- Holds screen, electronics and face inside a robot's hollow plastic head. Datum: the centre of the neck's bolts on the head's inner floor, which falls 8° to the rear. Positions are x / up.
- Neck: four M8 bolts, 76 x 56. A 25 mm mast rises 19 in front of the datum, a cable 19 behind; both are there first.
- Chin: two M4 screws from below at x = ±130, 83 forward, 15 up, on a skin leaning 12.5°.
- Face: seats on a plane 165 forward; M3 screws at ±161 / 325, ±160 / 267, ±160 / 172, ±176 / 119.
- Screen: 235 x 143 x 8, centred 220 up, holes 256 x 120 in ears 6 behind its front. A 248 x 149 pane in front must keep pushes off it.
- Boards: 110 x 70 (holes 100 x 60) and 20 x 74 (holes 66 apart).
- Enters through a front opening, 548 x 320, centred 217 up.
- Push on the face: 110 N. 400 a year.

One piece of 2 mm DC01 sheet, laser-cut and folded, joins the neck to the face plane without welding.

The upright is 372 mm wide and takes the face's screws in pressed-in nuts. Its window is 228 x 129 mm, so the pane rests on a 10 mm rim and a push goes into steel, not into the screen 2 mm behind.

Below, a strip 140 mm wide slopes back to a foot on the neck's bolts. The slope carries the larger board. A slot in the foot, open to the rear, lets the frame slide in from the front past mast and cable.

On the foot alone, 110 N x 212 mm over 93 mm³ gives 250 MPa at the fold, about where soft sheet yields. So two 20 mm legs run down to the chin screws and share the load. Whether they keep the fold from bending for good is to be tested.

The model, in build123d:

```python
"""Head frame. Stands on the neck's bolts and on two legs in the chin, and carries screen, boards and face.

Drawn where it sits in the robot: y runs to the rear, z up from the ground. The brief's datum lies at x 0, y 112.6, z 1078.
PLAYER is the larger board, SPLITTER the smaller.
"""

import math
from build123d import *

TORSO_BACK = 230
HEAD_Z, HEAD_DROOP = 1295, 8
HEAD_OUTLINE = (320, 206, 136, 610, 2400)  # half width, half height, radii of corners, sides and top
HEAD_PROFILE = [(9, -23), (0, 105), (14, 250), (48, 330), (105, 358)]  # inset from the outline, y
HEAD_WALL = 4
HEAD_FLAT = 4
FRONT_WALL = 3
FACE_Y = -58
FACE_T = 3
FACE_SCREWS = [(161, 1403), (176, 1197)]
SHELL_SCREWS = [(160, 1345), (160, 1250)]
SCREEN_Z = 1298
LCD_EARS = (256, 120)
HEAD_FRAME_HALF, HEAD_FRAME_TOP, HEAD_FRAME_WAIST, HEAD_FRAME_KNEE, HEAD_FRAME_T = 186, 1413, 1186, 1168, 2
HEAD_FOOT = (140, 110)
HEAD_FOOT_SLOT = 30
FRAME_WINDOW = (228, 129)
PLAYER_HOLES = (100, 60)
SPLITTER_X = 158
SPLITTER_SCREWS = 66
CHIN_X, CHIN_Y = 130, 30
CHIN_Z = 1093
CHIN_SLOPE = 12.5
CHIN_FOOT = (20, 24)
CHIN_KNEE = 1180
NECK_Y = 112
NECK_BOLTS = (76, 56)
NECK_WAYS = 38
MAST_D = 25
STANDOFF = 10
CLINCH = {3: (4.2, 6.3, 1.5), 4: (5.4, 7.9, 2), 6: (8.7, 11, 4)}  # self-clinching nuts: hole, body and its height
BRIDGE_TOP = 964


def tan(a):
    return math.tan(math.radians(a))


def both_sides(points):
    """A right half, closed by its mirror image."""
    return [*points, *((-x, y) for x, y in reversed(points) if x)]


def grid(w, h):
    return [Pos(i * w / 2, j * h / 2) for i in SIDES for j in SIDES]


def facing_front(y, z=0, x=0):
    return Plane((x, y, z), (1, 0, 0), (0, -1, 0)).location


def facing_back(x, z, y=TORSO_BACK):
    return Plane((x, y, z), (-1, 0, 0), (0, 1, 0)).location


def up(z):
    return Pos(0, 0, z)


def spot(place, x=0, y=0, z=0):
    return (place * Pos(x, y, z)).position


def normal(place):
    return spot(place, z=1) - place.position


def droop(y):
    return (y - BAND_BACK) * tan(HEAD_DROOP)


SIDES = (-1, 1)
HIGH = (Align.CENTER, Align.CENTER, Align.MAX)
FLIP = Rot(180, 0, 0)
BAND_BACK = HEAD_PROFILE[0][1]
HEAD_FLOOR, HEAD_ROOF = (Location((0, NECK_Y, HEAD_Z - droop(NECK_Y) + s * (HEAD_OUTLINE[1] - HEAD_FLAT)), (-HEAD_DROOP, 0, 0)) for s in SIDES)
NECK_HOLES = grid(*NECK_BOLTS)
MAST_WAY, LOOM_HOLE = (Pos(0, s * NECK_WAYS / 2) for s in SIDES)
HEAD_FRAME_Y = FACE_Y + FACE_T + FRONT_WALL
FRAME_HOLES = [facing_front(HEAD_FRAME_Y, z, s * x) for x, z in (*FACE_SCREWS, *SHELL_SCREWS) for s in SIDES]
HEAD_SOLE = HEAD_FLOOR * up(HEAD_WALL)  # where the head frame stands
HEAD_KNEE, HEAD_TOE, HEAD_HEEL = Vector(0, HEAD_FRAME_Y, HEAD_FRAME_KNEE), *(spot(HEAD_SOLE, y=s * HEAD_FOOT[1] / 2) for s in SIDES)
PLAYER_SEAT = Plane((HEAD_KNEE + HEAD_TOE) / 2, (1, 0, 0), Vector(1, 0, 0).cross(HEAD_TOE - HEAD_KNEE)).location
PLAYER_POSTS = [PLAYER_SEAT * p for p in grid(*PLAYER_HOLES)]
FRAME_REAR = facing_back(0, SCREEN_Z, HEAD_FRAME_Y)  # the standoffs behind the face begin here
SCREEN_SEAT, SPLITTER_SEAT = FRAME_REAR * up(STANDOFF), FRAME_REAR * Pos(-SPLITTER_X, 0, STANDOFF)
SPLITTER_HOLES = [Pos(0, s * SPLITTER_SCREWS / 2) for s in SIDES]
FRAME_POSTS = [seat * p * up(-STANDOFF) for seat, holes in ((SCREEN_SEAT, grid(*LCD_EARS)), (SPLITTER_SEAT, SPLITTER_HOLES)) for p in holes]
CHIN_FEET = [Location((s * CHIN_X, CHIN_Y, CHIN_Z), (-CHIN_SLOPE, 0, 0)) for s in SIDES]


def polygon(points, radius=0):
    with BuildSketch() as sketch:
        Polygon(*points, align=None)
        if radius:
            fillet(sketch.vertices(), radius)
    return sketch.face()


def rounded(w, h, radius):
    with BuildSketch() as sketch:
        RectangleRounded(w, h, radius)
    return sketch.face()


def folded(points, thick, radii):
    """Section of a folded sheet: one face runs through the points, the metal lies on its left; radii are the inner ones."""
    points = [Vector(p) for p in points]
    lefts = [(b - a).normalized().rotate(Axis.Z, 90) for a, b in zip(points, points[1:])]
    other = [p + (a + b) * (thick / (1 + a.dot(b))) for p, a, b in zip(points, [lefts[0], *lefts], [*lefts, lefts[-1]])]
    with BuildSketch() as sketch:
        Polygon(*(tuple(p)[:2] for p in (*points, *reversed(other))), align=None)
        for k in range(1, len(points) - 1):
            radius = radii[k - 1] if isinstance(radii, list) else radii
            inner, outer = (other[k], points[k]) if lefts[k - 1].cross(lefts[k]).Z > 0 else (points[k], other[k])
            fillet(sketch.vertices().sort_by_distance(outer)[0], radius + thick)
            fillet(sketch.vertices().sort_by_distance(inner)[0], radius)
    return sketch.face()


def slab(place, face, low, high):
    """The face, laid on the place and extruded from low to high along its z."""
    return Solid.extrude(place * up(low) * face, normal(place) * (high - low))


def pierce(windows=(), holes=()):
    """Routs windows (name, place, outline, from, to) and drills holes (places, diameter, depth, countersink) in the piece that is being built."""
    for _, place, outline, low, high in windows:
        add(slab(place, outline, low, high), mode=Mode.SUBTRACT)
    for places, d, depth, *sink in holes:
        with Locations(*(p * up(0.8) for p in places)):
            Cylinder(d / 2, depth + 0.8, align=HIGH, mode=Mode.SUBTRACT)
            if sink:
                Cone(d / 2, sink[0] / 2 + 0.8, (sink[0] - d) / 2 + 0.8, align=HIGH, mode=Mode.SUBTRACT)


upright = facing_front(HEAD_FRAME_Y)
tee = [(HEAD_FOOT[0] / 2, BRIDGE_TOP), (HEAD_FOOT[0] / 2, HEAD_FRAME_WAIST), (HEAD_FRAME_HALF, HEAD_FRAME_WAIST), (HEAD_FRAME_HALF, HEAD_FRAME_TOP)]
with BuildPart() as frame:
    path = [(HEAD_FRAME_Y, HEAD_FRAME_TOP), *((p.Y, p.Z) for p in (HEAD_KNEE, HEAD_TOE, HEAD_HEEL))]
    extrude(Plane.YZ * folded(path, HEAD_FRAME_T, HEAD_FRAME_T), HEAD_FRAME_HALF, both=True)
    extrude(upright * polygon(both_sides(tee), 6), HEAD_OUTLINE[0], dir=(0, 1, 0), mode=Mode.INTERSECT)
    for foot in CHIN_FEET:
        leg = [(HEAD_FRAME_Y, HEAD_FRAME_WAIST + 10), (HEAD_FRAME_Y, CHIN_KNEE), *(tuple(spot(foot, y=s * CHIN_FOOT[1] / 2))[1:] for s in SIDES)]
        extrude(Plane.YZ.offset(foot.position.X) * folded(leg, HEAD_FRAME_T, HEAD_FRAME_T), CHIN_FOOT[0] / 2, both=True)
    slot = HEAD_SOLE * MAST_WAY * Pos(0, (HEAD_FOOT[1] - HEAD_FOOT_SLOT) / 2)  # open to the rear, for mast and loom
    pierce([("window", facing_front(HEAD_FRAME_Y, SCREEN_Z), rounded(*FRAME_WINDOW, 2), -3, 1), ("slot", slot, rounded(HEAD_FOOT_SLOT, HEAD_FOOT[1], MAST_D / 2), -1, 3)],
           [(FRAME_HOLES, CLINCH[3][0], 3), ([p * FLIP for p in (*PLAYER_POSTS, *FRAME_POSTS)], 4.2, 3), ([HEAD_SOLE * p * FLIP for p in NECK_HOLES], 9, 3), ([p * FLIP for p in CHIN_FEET], CLINCH[4][0], 3)])

result = frame.part
```
